A drone's fertiliser hopper is filled through a wide neck with a screw cap. The hopper is a hollow HDPE shell, too thin for a thread of its own; this part provides it.
- Datum: the flat outer end of the hopper's filler, heights outward.
- Hopper: the end is 140 mm across and 2 mm thick, with a 120 mm hole in its middle.
- Cap: inside thread of 140 x 3 mm. When closed, the back of its soft 3 mm gasket stands 22.5 mm above the datum.
- Opening for pouring: at least 100 mm. The filler leans 42° from upright.
- The joint to the hopper is permanent and tight against dust and water.
- The cap is tightened by hand with about 3 N m, many times a day, with grit in the thread.
- 150 a year.

HDPE is hard to glue, so the ring is made of the same plastic and spin-welded on. That needs a round part with a flat face: here a ring from 119.6 to 140 mm, 10 mm wide. A 3 mm pilot drops into the 120 mm hole and keeps the ring centred while it spins.

At 150 a year a lathe cuts the thread more cheaply than a mould that has to unscrew. The coarse 3 mm pitch tolerates grit.

Once welded, the ring stands 20.4 mm high, so the closed cap squeezes its gasket from 3 to 2.1 mm. The weld melts away about 0.5 mm, so the ring is turned with that much stock at its weld face, 20.9 mm high above the pilot. Without the stock the gasket would be left at 2.6 mm. The bead that the weld presses out at the 140 mm edge is trimmed flush, since the closed cap's thread reaches down to 1 mm above the joint. The bore is 128 mm at the top, which leaves 6 mm of wall including the thread, and narrows to a 116 mm throat where the weld needs material. A 45° cone joins the two. On the low side of the leaning filler it lies almost level, so a few grains can stay there. The outer edge is chamfered by 1 mm to start the cap.

CAD program (CadQuery, mm):

```python
"""Filler ring. The threaded neck, spin-welded into the hopper's mouth. z = 0 lies 26 mm outward of the hopper's flat end, once the weld has melted the ring's stock away."""

import cadquery as cq

FILLER_D = 140
FILLER_MOUTH_D = 120
FILLER_TOP = 5.6
FILLER_END = 26
FILLER_BORE, FILLER_THROAT, FILLER_PILOT_L = 128, 116, 3
FILLER_MELT = 0.5  # stock that the spin weld melts away
WELD_FACE = -FILLER_END - FILLER_MELT

# Corners (radius, height) of a round piece, to revolve about z.
FILLER_RING_SIDE = [
    (FILLER_D / 2 - 1, -FILLER_TOP),
    (FILLER_D / 2, -FILLER_TOP - 1),
    (FILLER_D / 2, WELD_FACE),
    (FILLER_MOUTH_D / 2 - 0.2, WELD_FACE),
    (FILLER_MOUTH_D / 2 - 0.2, WELD_FACE - FILLER_PILOT_L),
]
FILLER_RING_BORE = [
    (FILLER_BORE / 2, -FILLER_TOP),
    (FILLER_BORE / 2, 8 - FILLER_END),
    (FILLER_THROAT / 2, 2 - FILLER_END),
]
points = [*FILLER_RING_BORE[::-1], *FILLER_RING_SIDE, (FILLER_THROAT / 2, WELD_FACE - FILLER_PILOT_L)]

result = cq.Workplane("XZ").polyline(points).close().revolve(360, (0, 0, 0), (0, 1, 0))
```
